- Two per robot, 300 a year: one closes each end of the wrist's pivot shaft.
- Datum: the outer face of an aluminium cheek, 136 mm high at the pivot and rounded behind it, with a bored recess 92 mm wide and 24 mm deep.
- Inside one recess, screw heads reach R43 and end 10 mm below the face. In the other, the shaft ends 8.75 mm below it, with a 70 mm nut. The same cap should fit both.
- Two 8 mm holes from machining break the cheek's face at R57 and must be covered.
- Dust and sacks brush past outside. The cap carries no load and comes off only for bearing work.

Nothing pushes on this cap, so it needs no screws: it is pressed into the recess. The spigot is 92.08 mm across, 0.08 over the bore, and chamfered so that it starts straight.

It reaches 7 mm in, which stays 3 mm short of the screw heads. Inside an 84 mm circle it is hollowed to 1 mm below the cheek's face, which leaves 7.75 mm to the shaft's end. One shape therefore serves both sides.

The rim is 132 mm wide. That covers the two holes, whose outer edges lie at R61, by 5 mm, and stays inside the cheek's 136 mm. At 2 mm thick with a chamfered edge, it gives a passing sack little to catch on.

It is turned from 6061-T6 bar, so spigot and rim come from the lathe with no mould to pay for.

The part in FreeCAD (millimetres):

```python
"""Wrist cap."""

import FreeCAD as App
import Part
from FreeCAD import Vector

LEAD_IN = 0.8
CHEEK_RECESS = 92
WRIST_CAP_D, WRIST_CAP_T, WRIST_CAP_SPIGOT = 132, 2, 7


def turned(*profile):
    """A body of revolution about Z from (radius, z) corners."""
    points = [Vector(r, 0, z) for r, z in profile]
    face = Part.Face(Part.makePolygon(points + points[:1]))
    return face.revolve(Vector(0, 0, 0), Vector(0, 0, 1), 360)


def eased(*profile, edge=LEAD_IN):
    """An anticlockwise profile with its square outer corners chamfered."""
    corners = []
    for before, corner, after in zip(profile[-1:] + profile[:-1], profile, profile[1:] + profile[:1]):
        here = Vector(*corner, 0)
        come, go = here - Vector(*before, 0), Vector(*after, 0) - here
        shortest = min(come.Length, go.Length)
        come.normalize()
        go.normalize()
        square = corner[0] > 0 and come.cross(go).z > 0.99 and shortest > 2.4 * edge
        if square:
            start, end = here - come * edge, here + go * edge
            corners += [(start.x, start.y), (end.x, end.y)]
        else:
            corners.append(corner)
    return corners


WRIST_CAP_PROFILE = eased((CHEEK_RECESS / 2 - 4, -WRIST_CAP_SPIGOT), (CHEEK_RECESS / 2 + 0.04, -WRIST_CAP_SPIGOT), (CHEEK_RECESS / 2 + 0.04, 0), (WRIST_CAP_D / 2, 0), (WRIST_CAP_D / 2, WRIST_CAP_T), (0, WRIST_CAP_T),
                          (0, -1), (CHEEK_RECESS / 2 - 4, -1))

cap = turned(*WRIST_CAP_PROFILE)

result = cap
Part.show(result)
```
